- Joins one wheel drive of a small robot tractor to its welded frame; one on each side, 60 a year.
- Datum: wheel axle, at the plate's inner face; x rearward, z up, mm.
- Inside: a gearbox with a 70 mm spigot, 3 mm long, and four M8 threads on an 85 mm circle at 45 degrees.
- Outside: an axle housing with a 70 mm spigot, 4 mm long, bolted through on the same four holes.
- Frame, all on the inner face: a 50 mm rail from x -240 to -130 and the end of a 50 mm cross tube from x 190 to 240, both from z 10 to 60; the end of a 40 x 20 mm tie tube, centred at x 0, z -74.
- Load: 1,400 N upward at the wheel, 271 mm outboard of the plate's middle.
- Keep between z -100 and 65. Wet grass, mud.

Two spigots have to meet in one bore, 3 mm from inside and 4 mm from outside. An 8 mm plate takes both and leaves 1 mm between them, so one 70 mm bore centres gearbox and axle housing on each other. Four 9 mm holes pass the shared M8 bolts.

The wheel's moment is 1,400 x 0.271 = 380 N m. The plate passes it on as a pair of forces: the upper frame tubes at z 35 and the tie at z -74, 109 mm apart, take about 3.5 kN each. That is why a boss reaches down to z -88 below the axle, while the rest of the lower edge stays at z -18.

The plate is laser-cut S355, with the bore finished to size after cutting. The lower corners have a 12 mm radius. The outline is the same fore and aft, so one piece serves both sides.

The part in FreeCAD (millimetres):

```python
"""Side plate. Drawn flat about the axle: x rearward, y up (the brief's z), z through the thickness."""

import math
import FreeCAD as App
import Part
from FreeCAD import Vector

CLEAR = {3: 3.4, 4: 4.5, 5: 5.5, 6: 6.6, 8: 9, 10: 11, 12: 13.5, 16: 17, 20: 21}
FRAME_TOP = 310
TUBE = 50
REAR_TUBE_X = 175
AXLE_X, AXLE_Z = -40, 250
SIDE_T, SIDE_FROM, SIDE_LOW, SIDE_BOSS = 8, -280, 232, (90, 40, 162)  # the boss under the axle: half widths and its lower edge
GEARBOX_SPIGOT = 70
GEARBOX_PCD = 85


def sin(degrees):
    return math.sin(math.radians(degrees))


def cos(degrees):
    return math.cos(math.radians(degrees))


def ring(d, count=4, first=45):
    return [(d / 2 * cos(first + k * 360 / count), d / 2 * sin(first + k * 360 / count)) for k in range(count)]


SIDE_TO = REAR_TUBE_X + TUBE / 2

front, back, top, low, (upper, lower, foot) = SIDE_FROM - AXLE_X, SIDE_TO - AXLE_X, FRAME_TOP - AXLE_Z, SIDE_LOW - AXLE_Z, SIDE_BOSS

points = [(front, low), (-upper, low), (-lower, foot - AXLE_Z), (lower, foot - AXLE_Z), (upper, low), (back, low), (back, top), (front, top)]
outline = Part.makePolygon([Vector(x, y, 0) for x, y in points + points[:1]])
side = Part.Face(outline).extrude(Vector(0, 0, SIDE_T))

# upright edges at every corner below the top
corners = [e for e in side.Edges if abs(e.CenterOfMass.z - SIDE_T / 2) < 0.01 and e.CenterOfMass.y < top - 0.01]
side = side.makeFillet(12, corners)

holes = [Part.makeCylinder(GEARBOX_SPIGOT / 2, SIDE_T)]
holes += [Part.makeCylinder(CLEAR[8] / 2, SIDE_T, Vector(x, y, 0)) for x, y in ring(GEARBOX_PCD)]
side = side.cut(holes)

result = side
Part.show(result)
```
